Seal the joint between the two plates of a vacuum manifold, both 328 × 236 mm with 7 mm corners.

The lower plate has 35 ports with G1/4 fittings flush with its face, seven by five at 46 mm, centred. Air must pass from each port into channels 12 mm wide in the upper plate. Twenty M5 screws pull the plates together: eighteen round the rim, at x = ±157 with y = 0, ±55 and ±110, and at y = ±110 with x = ±31.4 and ±94.2; and two at (0, ±69). A steel washer, 10 mm across and 1 mm thick, sits on each screw between the plates and sets the gap.

The vacuum is 60 kPa, in a dusty hall at room temperature. The joint is opened for cleaning. 150 a year.

The washers fix the gap at 1 mm, so the seal only has to be softer and thicker than that. I use closed-cell EPDM foam, 1.5 mm thick: it is squeezed by a third, which takes up small errors in both plates without bending them between screws. Open cells would let air through sideways.

It is one full sheet with the plates' outline, laser-cut, so no cutting die is needed and nothing has to be laid in a groove.

The 35 port holes are 13.5 mm, just larger than the fittings' threads. The twenty screw holes are 9.6 mm, a little smaller than the washers. The foam therefore grips the washers, and they stay in place while the joint is put together upside down or reopened. From the outermost ports there are 19 mm to the edge, and at least 6 mm of foam to the nearest washer.

The part in CadQuery (millimetres):

```python
"""Manifold gasket."""

import cadquery as cq

CUP_PITCH = 46
CUPS = [(i * CUP_PITCH, j * CUP_PITCH) for i in range(-3, 4) for j in range(-2, 3)]
MANIFOLD, CORNER = (328, 236), 7
GASKET_SHEET = 1.5
PLATE_SCREWS = [(62.8 * (i - 2.5), 55 * (j - 2)) for i in range(6) for j in range(5) if i in (0, 5) or j in (0, 4)] + [(0, -69), (0, 69)]


def manifold_outline():
    return cq.Sketch().rect(*MANIFOLD).vertices().fillet(CORNER).reset()


result = (
    cq.Workplane("XY")
    .placeSketch(manifold_outline())
    .extrude(GASKET_SHEET)
    .faces(">Z")
    .workplane(origin=(0, 0, GASKET_SHEET))
    .pushPoints(CUPS)
    .hole(2 * 6.75)
    .faces(">Z")
    .workplane(origin=(0, 0, GASKET_SHEET))
    .pushPoints(PLATE_SCREWS)
    .hole(2 * 4.8)  # these grip the gap washers
)
```
